Design the shaft of an idler gear in a robot's closed, greased gear case. Heights are in mm above the lower bearing's upper face.

- Two 6003 ball bearings (17 × 35 × 10): the lower from -10 to 0, the upper from 34 to 44. Their outer rings sit in the fixed case.
- The gear has a 21 mm bore and lies from 6 to 26. Its position must be fixed from below.
- The fixed floor of the case is level with 0, so nothing wide may rub there.
- The gear only passes force from one mesh to the next. At the motor's peak the two meshes push it sideways with up to 1.9 kN.
- About 840 rpm at full speed.
- 400 a year.

An idler takes torque in at one mesh and gives it out at the other, so none passes through its shaft. A press fit is enough: the seat is 21.05 mm for a 21 mm bore, with no key to weaken it.

Bending is small. With 1.9 kN between bearings 44 mm apart, the moment is 1,900 × 21 × 23 / 44 = 21 N m, or 23 MPa in the 21 mm section. Plain C45, turned from bar, is ample. Journals and gear seat are ground in one holding, so the gear runs true to its bearings.

A 28 mm collar from 2 to 6 mm locates the gear. Below it, a 22 mm step touches only the lower bearing's inner ring and holds the collar 2 mm clear of the floor. The gear seat runs on up to 34 mm, where its end is the shoulder for the upper bearing. The whole shaft is 54 mm long.

The part in build123d (millimetres):

```python
"""Idler shaft. The brief's height 0, the lower bearing's upper face, lies at z = SPLIT = 220 here."""

from collections import namedtuple
from build123d import *

CUT = Mode.SUBTRACT
BEARING = {6000: (10, 26, 8), 6003: (17, 35, 10), 6809: (45, 58, 7), 6811: (55, 72, 9)}  # ISO 15
TIGHT = 0.05
LEAD_IN = 0.5
JOURNAL_GRIP = 0.008
SPLIT = 220
GEAR_FROM = 226
CEILING = 254
IDLER_BORE = 21


def polygon(points, at=Plane.XY):
    return at * Face(Wire.make_polygon([(u, v, 0) for u, v in points]))


def turned(profile, at=Plane.XY, mode=Mode.ADD):
    """Revolves a profile of (r, z) about the z axis of a plane."""
    revolve(at * polygon(profile, Plane.XZ), Axis(at.origin, at.z_dir), mode=mode)


def drill(*sets):
    for h in sets:
        r, top = h.d / 2, h.above + 0.01
        mouth = [(h.sink[0] / 2, top), (h.sink[0] / 2, -h.sink[1]), (r, -h.sink[1])] if h.sink[0] else [(r, top)]
        if not h.blind:
            end = [(r, -h.depth - 0.5), (0, -h.depth - 0.5)]
        else:
            pilot = [(h.drill_d / 2, -h.depth), (h.drill_d / 2, -h.drill_depth)] if h.kind != "plain" else []
            end = [(r, -h.depth), *pilot, (0, -h.drill_depth - h.point)]
        cutter = Solid.revolve(polygon([(0, top), *mouth, *end], Plane.XZ), 360, Axis.Z)
        add([h.face.location * Pos(u, v) * cutter for u, v in h.spots], mode=CUT)


def stepped(*steps):
    """The (r, z) line of diameters (d, from, to) that follow each other, with a lead-in at both ends."""
    line = [p for d, a, b in steps for p in ((d / 2, a), (d / 2, b))]
    (r0, z0), (r1, z1) = line[0], line[-1]
    return [(r0 - LEAD_IN, z0), (r0, z0 + LEAD_IN), *line[1:-1], (r1, z1 - LEAD_IN), (r1 - LEAD_IN, z1)]


Round = namedtuple("Round", "outside inside")  # a turned piece: two (r, z) lines with z rising; inside is empty if it is solid


def turn(shape):
    inside = shape.inside or [(0, shape.outside[0][1]), (0, shape.outside[-1][1])]
    turned([*shape.outside, *reversed(inside)])


def turned_piece(shape, *holes):
    with BuildPart() as part:
        turn(shape)
        drill(*holes)
    return part.part


JOURNAL_D, JOURNAL_L = BEARING[6003][0] + JOURNAL_GRIP, BEARING[6003][2]
IDLER_SHAFT = Round(stepped((JOURNAL_D, SPLIT - JOURNAL_L, SPLIT), (22, SPLIT, SPLIT + 2), (28, SPLIT + 2, GEAR_FROM), (IDLER_BORE + TIGHT, GEAR_FROM, CEILING), (JOURNAL_D, CEILING, CEILING + JOURNAL_L)), [])

result = turned_piece(IDLER_SHAFT)
```
